Coolant collects in a trough round a grinder's cast iron table, and four of these outlets share 25 l/min and drop it into an open gutter that stands still while the table runs 280 mm each way along it. Each sits in a 32 mm hole through the trough's 16 mm rear wall, 18 mm above the floor of a small sump; measured from the wall's outer face, the inside of the gutter's front wall is 12 mm away and a splash wall behind it 64 mm, and the gutter's front edge is 63 mm below the hole's centre. The coolant is water-based and carries grit, and 1200 pieces a year are wanted.

Nothing may touch the gutter as the table moves, so a short open tube does the job of a hose.

It is 42 mm long. The first 16 mm fills the wall and ends flush with the trough's inside. The other 26 mm reaches 14 mm past the gutter's front wall and stays 38 mm short of the splash wall.

The bore is 28 mm. A quarter of the flow is 6.25 l/min. As it falls freely from the end, it fills only about half of the bore's 616 mm², 14 mm deep, and leaves at about 0.33 m/s. With 6 mm of head for that speed and 3 mm for the loss at the entry, the coolant stands about 23 mm above the bottom of the bore. The trough's rim is 25 mm above the hole's centre, so 16 mm remain, and this low head is enough to drive it. The bottom of the bore lies 4 mm above the sump's floor.

The outside is turned to 32.06 mm, a press fit in the 32 mm hole, and a 0.5 mm chamfer leads it in. That leaves a wall of 2 mm. Stainless steel 304 needs no paint, which pressing in would scrape off.

The part in CadQuery (millimetres):

```python
"""Table spout. Z = 0 is the end flush with the trough's inside; the wall's outer face is at Z = 16."""

import cadquery as cq

DRAIN_D = 32

piece = (
    cq.Workplane("XY")
    .circle((DRAIN_D + 0.06) / 2)
    .extrude(42)
    .faces("<Z")
    .edges()
    .chamfer(0.5)
    .faces(">Z")
    .workplane()
    .hole(DRAIN_D - 4)
)

result = piece
```
